Two axes of a drone's gimbal are each driven by a servo through a toothed belt. Wanted: the large pulley, which also turns the angle sensor.

Distances run outward from the bearing's face:
- HTD belt, 3 mm pitch, 6 mm wide. The 16-tooth pinion is 61.7 mm away, with teeth from 4.7 to 11.7 and a flange on its outer side. Reduction 4 to 1.
- The 8 mm shaft ends at 11.9, with an M3 thread in its end. A 2 × 2 × 10 mm key is centred at 5.8 and stands 0.8 mm proud.
- The pulley must be clamped against the bearing's inner ring, 10.6 mm across. The fixed ring starts at 10.7 mm.
- Bolt heads below reach 1.9. Nuts stand outside radius 34.
- The sensor's 6 mm shaft, with a flat, ends at 17.4. Its fixed bush starts at 21.9.

Peak torque 3 N m. 60 a year; keep it light.

Reduction and pinion fix 64 teeth. At 60 a year I mill the teeth from a 6061 block, which needs no gear cutter. Plain round grooves, 1.15 mm deep with sharp mouths 1.86 mm wide, don't seat the belt: its teeth are about 1.2 mm high, 0.05 mm too much, and widen at their roots. So the grooves follow the HTD 3M profile, 1.3 mm deep and 1.9 mm wide with edges rounded to 0.3 mm.

One 66 mm flange, on the bearing side, is enough, because the pinion's flange guards the belt's other edge. It clears the bolt heads by 1.8 mm. Inside the teeth a 54 mm recess leaves a 2 mm web, which saves mass.

The hub is 18 mm across. Toward the bearing it steps down to 10.5 mm and touches only the inner ring. Its 8 mm bore ends at a 1.5 mm wall, 0.7 mm beyond the shaft's end, so an M3 screw through the wall draws the pulley tight. A 6 mm bore beyond holds the screw's head and then the sensor's shaft, which a set screw grips on its flat.

The key takes the torque: 3 N m / 4 mm = 750 N on 0.8 × 8 mm, or 117 MPa, under half of 6061's yield.

The part in CadQuery (millimetres):

```python
"""Pulley. z points outward from the start of the teeth, 4.7 mm beyond the bearing's face.

TEETH_Z, HUB_END, HUB_WALL and SET_SCREW_Z count from a level 18.1 mm below that face.
"""

import math
import cadquery as cq

CLAMP_H = 15
HOLE = 3.2
BELT_PITCH = 3
PULLEY_TEETH, TOOTH_W, RIM = 64, 7, 1
GROOVE_D, GROOVE_IN, GROOVE_EDGE = 1.9, 0.35, 0.3  # HTD 3M: 1.3 deep, with rounded edges
PULLEY_R = PULLEY_TEETH * BELT_PITCH / 2 / math.pi - 0.38
PULLEY_RIM_R = 33
RECESS_R = 27
PINION_Z = 7.8
TEETH_Z = CLAMP_H + PINION_Z
SHAFT_D = 8
BEARING_LIP = 1.1
SPIGOT = 2
BEARING_Z = CLAMP_H + SPIGOT + BEARING_LIP
SHOULDER_D = 10.5
HUB_D, HUB_END, PULLEY_WEB, SET_SCREW_Z = 18, 39.5, 2, 37.3
HUB_WALL = (30.7, 32.2)
HUB_LAND = 0.8
KEY = (2, 10)
KEYWAY = 5.3
POT_SHAFT = 6


def polar(r, angle):
    return r * math.cos(math.radians(angle)), r * math.sin(math.radians(angle))


def rod(d, z0, z1):
    return cq.Workplane("XY", origin=(0, 0, z0)).circle(d / 2).extrude(z1 - z0)


def toothed(teeth, radius):
    """Round-bottomed grooves with rounded edges for a 3 mm HTD belt, drawn as a chain of arcs."""
    r, reach = GROOVE_D / 2, GROOVE_D / 2 + GROOVE_EDGE
    a, b = radius - GROOVE_IN, radius - GROOVE_EDGE  # out to the centres of a groove and of its edges
    lean = math.degrees(math.acos((a**2 + b**2 - reach**2) / (2 * a * b)))
    groove, edge, land = cq.Vector(a, 0), cq.Vector(*polar(b, lean)), cq.Vector(*polar(radius, lean))
    wall = groove + (edge - groove) * (r / reach)
    bend = edge + (wall + land - edge * 2).normalized() * GROOVE_EDGE
    side = [(v.Length, math.degrees(math.atan2(v.y, v.x))) for v in (wall, bend, land)]
    tooth = [(d, -t) for d, t in side[::-1]] + [(a - r, 0)] + side + [(radius, 180 / teeth)]
    spots = [polar(d, t + 360 * k / teeth) for k in range(teeth) for d, t in tooth]
    spots.append(spots[0])
    outline = cq.Workplane("XY").moveTo(*spots[0])
    for k in range(0, len(spots) - 1, 2):
        outline = outline.threePointArc(spots[k + 1], spots[k + 2])
    return outline.close()


low, top = BEARING_Z - TEETH_Z, HUB_END - TEETH_Z
keyway = cq.Workplane("XY", origin=(0, 0, low)).box(KEYWAY, KEY[0], top - low, centered=(False, True, False))
set_screw = cq.Workplane("YZ", origin=(0, 0, SET_SCREW_Z - TEETH_Z)).circle(3 / 2).extrude(-HUB_D / 2)

result = (
    toothed(PULLEY_TEETH, PULLEY_R)
    .extrude(TOOTH_W)
    .union(rod(2 * PULLEY_RIM_R, -RIM, 0))
    .cut(rod(2 * RECESS_R, PULLEY_WEB - RIM, TOOTH_W))
    .union(rod(HUB_D, low + HUB_LAND, top))
    .union(rod(SHOULDER_D, low, 0))
    .cut(rod(HOLE, low, top))
    .cut(rod(SHAFT_D, low, HUB_WALL[0] - TEETH_Z))
    .cut(rod(POT_SHAFT, HUB_WALL[1] - TEETH_Z, top))  # takes the head of the end screw, and the potentiometer's shaft over it
    .cut(keyway)
    .cut(set_screw)
)
```
